- Joins a slanting prop to the underside of a saw head's support shelf, so that the head can brace itself on a stone block.
- Above: a 20 mm steel shelf with a 120 mm hole on the centre line. Water and slurry fall through it.
- Around that hole, eight M16 hexagon heads (24 mm across flats) sit under the shelf on a 195 mm radius, the first 22.5° from the crosswise axis. A socket spanner must reach them.
- Below: a 20 mm plate with drain holes, its top face 150 mm under the shelf. The prop stands on its underside.
- Load: at most the head's weight, 28 kN upward, landing 136 mm behind the centre line.
- Dirt that settles inside must be easy to flush out.
- Six a year.

Spanner access sets the footprint. The nearest screws lie 180 mm out crosswise and 75 mm back. A box 300 mm wide and 200 mm deep leaves 16 mm between its side and their heads, and still surrounds the 120 mm hole, so whatever falls through is caught and led to the drains.

That is a stock hollow section, so the part is a 150 mm length sawn from 300 × 200 × 8 S355 and welded between shelf and plate. Strength doesn't govern: 28 kN × 136 mm is 3.8 kNm, about 7 MPa in bending, with 4 MPa of compression on top.

Two holes sit 30 mm below the shelf, above any settled dirt. A 20 mm vent in the front wall lets air in while the box drains. An M16 thread in one side takes a hose for flushing and is shut by a bolt.

CAD program (CadQuery, mm):

```python
"""Prop socket. z runs up from the lower plate's top face, so the shelf lies at z = 150; x runs crosswise, y to the rear."""

import cadquery as cq

SOCKET, SOCKET_WALL, SOCKET_H, SOCKET_HOLE_Z, SOCKET_VENT = (300, 200), 8, 150, 120, 20


def box_section(width, height, wall, length):
    """EN 10219 hollow section."""
    outer = cq.Workplane("XY").rect(width, height).extrude(length).edges("|Z").fillet(2 * wall)
    inner = cq.Workplane("XY").rect(width - 2 * wall, height - 2 * wall).extrude(length).edges("|Z").fillet(wall)
    return outer.cut(inner)


def drill(diameter, plane, points, depth):
    """Holes in the open part, from a plane against its normal."""
    return plane.pushPoints(points).circle(diameter / 2).extrude(-depth)


socket = (
    box_section(*SOCKET, SOCKET_WALL, SOCKET_H)
    .cut(drill(SOCKET_VENT, cq.Workplane("XZ").workplane(offset=SOCKET[1] / 2), [(0, SOCKET_HOLE_Z)], SOCKET_WALL))  # vent
    .cut(drill(16, cq.Workplane("YZ").workplane(offset=SOCKET[0] / 2), [(0, SOCKET_HOLE_Z)], SOCKET_WALL))  # flushing port, shut by a bolt
)

result = socket
```
